A 7.8 mm cable harness runs through the hollow shaft of a reducer in a robot's forearm. That shaft turns at up to 2,720 rpm, so the wires need a guard that turns only with the slow output, and a point beyond it where they are tied on the axis. Measure from the output hub's face. Behind it, the shaft's bore is 21 mm, narrowing to 20.5 in a pulley, whose screw heads stand in to a 20 mm circle and end 56.5 mm back. Before it, the output link is bolted on; it has a recess 49.5 mm across and 2 deep against the hub, then a 44 mm hole through to 6 mm. Link and hub must meet metal to metal. The tie belongs about 45 mm before the face. The harness twists by 180° each way and may pull sideways with 10 N. Plugs pass through singly before tying. Quantity: 200 yearly.

Guard, flange and tie post make an awkward shape for turning, so I print them as one piece in PA12 powder and tumble it smooth for the wires.

The tube is 18.5 mm outside and 15 inside. That leaves 1 mm to the pulley and 0.75 mm to its screw heads, the tightest place, and ample room for the harness. It reaches 64 mm back, 7.5 mm past the last spinning screw head, and its mouth is flared.

The 49 mm flange lies in the link's recess, where it is glued. It is 1.6 mm thick in a 2 mm recess, so the hub seats on metal and never on plastic. A 43.7 mm head centres it in the hole.

The post is 10 mm wide and leans inward to 4 mm from the axis, which puts the centre of the tied harness on the axis to 0.1 mm. A slot takes the tie. 10 N at the tie stresses the post by only about 3 MPa.

The model, in OpenSCAD:

```openscad
// Roll sleeve.

$fn = 96;

lead = 0.5;  // lead-in chamfers

d = 18.5;
bore = 15;
length = 64;
head_d = 44;
head_l = 5;
flange = 49;
flange_t = 2;
post = [4, 45];

sleeve_play = 0.4;  // between its flange and the hub, which must seat on metal
tie_slot = [5.5, 2.5];

// Keeps the harness off a reducer's fast hollow shaft. Z = 0 lies on the hub's face.
module cable_sleeve() {
    inside = bore / 2;
    outside = d / 2;
    head = head_d / 2 - 0.15;

    rotate_extrude()
        polygon([
            [inside + 0.7, -length],
            [outside, -length],
            [outside, sleeve_play],
            [flange / 2, sleeve_play],
            [flange / 2, flange_t],
            [head, flange_t],
            [head, head_l - lead],
            [head - lead, head_l],
            [inside + lead, head_l],
            [inside, head_l - lead],
            [inside, 3 - length]
        ]);
}

module slot(size) {
    hull()
        for (y = [-1, 1])
            translate([0, y * (size[0] - size[1]) / 2])
                circle(d = size[1]);
}

module tie_post() {
    aside = post[0];
    high = post[1];
    root = d / 2;

    rotate([90, 0, 0])
        linear_extrude(height = 10, center = true)
            difference() {
                polygon([
                    [-root, flange_t],
                    [-root, high - 12],
                    [-aside, high - 4],
                    [-aside, high + 4],
                    [-root - 3, high + 4],
                    [-2 * root, flange_t]
                ]);
                translate([-aside - 4, high - 0.5])
                    slot(tie_slot);
            }
}

union() {
    cable_sleeve();
    tie_post();
}
```
